We need the middle housing of a servo motor, 12,000 a year. It holds the stator, leads its heat away and joins two end castings. Datum: front joint face and motor axis.

The ends enter on 89.97 mm spigots, 4.5 long, at 0 and 75.5. Four M4 tie bolts run through at ±26.5 across and ±44 up. The stator is 90.1 outside and lies from 16.5 to 58.5; a 3 mm pin at 55, 15° off top centre, enters a notch in its back.

A terminal box stands on top, centred at 52.5: four M3 screws on a 31.8 square, and two 3 mm pins at 29, ±16.5 across. Inside it, an M4 earth screw sits at 31.5, 7 off centre, and three phase leads come up near 65.5.

Stay inside a 100 mm square. M8 screws with 16 mm washers, on a 115 circle at the corners, must pass from behind. Torque peaks at 7.95 N m; heat is 140 W, at about 95 °C.

The section is constant apart from its bore and top holes, and it must conduct heat, so I extrude it in 6063-T6, saw it and bore it.

It is 99 mm across with a flat top for the box. The corners are recessed for the M8 screws, leaving 3.8 mm of wall to the bore. The tie-bolt holes are extruded at 4.8 mm, since the bore is cut later and may shift against them.

The raw bore is 88 mm. Boring it to 90 from each end leaves a land from 6 to 16.5, and the stator stops against it.

The stator is 0.1 mm oversize. Heating the frame by 150 K opens it 90 × 23e-6 × 150 = 0.31 mm, so it drops over. At work the aluminium grows more than the steel and the grip eases; the pin then carries 182 N.

The leads pass a 21 × 9 mm window, chamfered to spare their insulation. Shallow grooves run along the sides, top and underside.

The model, in CadQuery:

```python
"""Frame. The front joint face is z = 0, with z toward the rear and y up.

Names that end in _AT count from the motor's mounting face, 19 mm in front of that joint.
"""

import math
import cadquery as cq

LEAD_IN = 0.5
FRAME_AT, BRACKET_AT = 19, 94.5
FRAME_L = BRACKET_AT - FRAME_AT
FRAME, CROWN_R = 99, 135
RECESS, RECESS_R = 32, 8.5  # the corners make room for the mounting bolts
GROOVE_W, GROOVE_DEPTH = 2, 1.5
SIDE_GROOVES, TOP_GROOVES = (20, 24.5, 29), (23, 27.5)
BORE = 90
STATOR_STOP_D, REGISTER_L = 88, 6  # the stator stands on a land of the extruded bore, behind the flange's register
BOLT_PITCH = (53, 88)
BOLT_WAY_D = 4.8  # ISO 273 coarse: these holes are extruded, and the registers are bored afterwards
WINDOW, WINDOW_AT = (21, 9), 84.5  # for the phase leads
EARTH_X = 7
EARTH_AT = 50.5
POWER_AT = 71.5
BOX_PINS, BOX_PIN = ((16.5, 23.5), (-16.5, 23.5)), (3, 10, 0.6)  # ISO 8752; they locate the box and hold it while it is wired
BOX_PIN_DEPTHS = (4.5, 6.5)  # holes in frame and box
POWER = dict(holes=31.8)  # MS3102A22-23P
CORE_AT = 35.5
TEETH = 12
STATOR_PIN, STATOR_PIN_AT, STATOR_PIN_R, STATOR_PIN_PRESS = (3, 6), 74, 43.6, 0.02  # guides the stator in, and holds the torque when the hot frame eases its grip
TOOTH_ANGLES = [(k + 0.5) * 360 / TEETH for k in range(TEETH)]
STATOR_PIN_TURN = TOOTH_ANGLES[TEETH // 4]


def polar(radius, angle):
    return radius * math.cos(math.radians(angle)), radius * math.sin(math.radians(angle))


def corners(across, along):
    return [(a * across / 2, b * along / 2) for a, b in ((1, 1), (-1, 1), (-1, -1), (1, -1))]


BOLTS = corners(*BOLT_PITCH)
POWER_SCREWS = corners(POWER["holes"], POWER["holes"])


def deck(y, z):
    """A level plane above the axis: its z points up, its y toward the shaft end."""
    return cq.Plane(origin=(0, y, z), xDir=(1, 0, 0), normal=(0, 1, 0))


def rounded_bars(points, across, along, radius):
    """Bars with rounded corners, as long as the frame."""
    return cq.Workplane("XY").pushPoints(points).rect(across, along).extrude(FRAME_L).edges("|Z").fillet(radius)


def body():
    """Flat above and below, crowned at the sides, with recessed corners."""
    half = FRAME / 2
    edge = half - CROWN_R + math.sqrt(CROWN_R**2 - half**2)
    return (
        cq.Workplane("XY")
        .moveTo(-edge, -half)
        .lineTo(edge, -half)
        .threePointArc((half, 0), (edge, half))
        .lineTo(-edge, half)
        .threePointArc((-half, 0), (-edge, -half))
        .close()
        .extrude(FRAME_L)
        .cut(rounded_bars(corners(3 * RECESS, 3 * RECESS), RECESS, RECESS, RECESS_R))
        .edges("|Z")
        .filter(lambda e: max(abs(e.Center().x), abs(e.Center().y)) > RECESS + RECESS_R + 1)
        .fillet(0.8)
    )


def pin_plane(z):
    """At the stator pin's inner end; its z points outward."""
    return cq.Plane(
        origin=(*polar(STATOR_PIN_R, STATOR_PIN_TURN), z),
        xDir=(0, 0, 1),
        normal=(*polar(1, STATOR_PIN_TURN), 0),
    )


r, land, stop, top = BORE / 2, STATOR_STOP_D / 2, CORE_AT - FRAME_AT, deck(FRAME / 2, POWER_AT - FRAME_AT)
top_grooves = [p for x in TOP_GROOVES for p in corners(2 * x, FRAME)]
side_grooves = [p for y in SIDE_GROOVES for p in corners(FRAME - y * y / CROWN_R, 2 * y)]

frame = (
    body()
    .cut(rounded_bars(top_grooves, GROOVE_W, 2 * GROOVE_DEPTH, 0.5))
    .cut(rounded_bars(side_grooves, 2 * GROOVE_DEPTH, GROOVE_W, 0.5))
    .cut(cq.Workplane("XY").pushPoints(BOLTS).circle(BOLT_WAY_D / 2).extrude(FRAME_L))
)

bore = (
    cq.Workplane("XZ")
    .polyline([(0, 0), (r + LEAD_IN, 0), (r, 1), (r, REGISTER_L), (land, REGISTER_L), (land, stop), (r, stop),
               (r, FRAME_L - 1), (r + LEAD_IN, FRAME_L), (0, FRAME_L)])
    .close()
    .revolve(360, (0, 0), (0, 1))
)
frame = frame.cut(bore)

openings = (
    cq.Workplane(top)
    .pushPoints([(0, POWER_AT - WINDOW_AT)])
    .slot2D(*WINDOW)
    .pushPoints(POWER_SCREWS)
    .circle(3 / 2)
    .pushPoints([(EARTH_X, POWER_AT - EARTH_AT)])
    .circle(4 / 2)
    .extrude(-FRAME / 4)
)
window_z = WINDOW_AT - FRAME_AT
frame = (
    frame.cut(openings)
    .edges(cq.selectors.BoxSelector(
        (-WINDOW[0] / 2, FRAME / 2 - 1, window_z - WINDOW[1]),
        (WINDOW[0] / 2, FRAME / 2 + 1, window_z + WINDOW[1]),
    ))
    .chamfer(LEAD_IN)
)

frame = frame.cut(cq.Workplane(top).pushPoints(BOX_PINS).circle(BOX_PIN[0] / 2).extrude(-BOX_PIN_DEPTHS[0]))
frame = frame.cut(
    cq.Workplane(pin_plane(STATOR_PIN_AT - FRAME_AT))
    .circle((STATOR_PIN[0] - STATOR_PIN_PRESS) / 2)
    .extrude(FRAME / 4)
)

result = frame
```
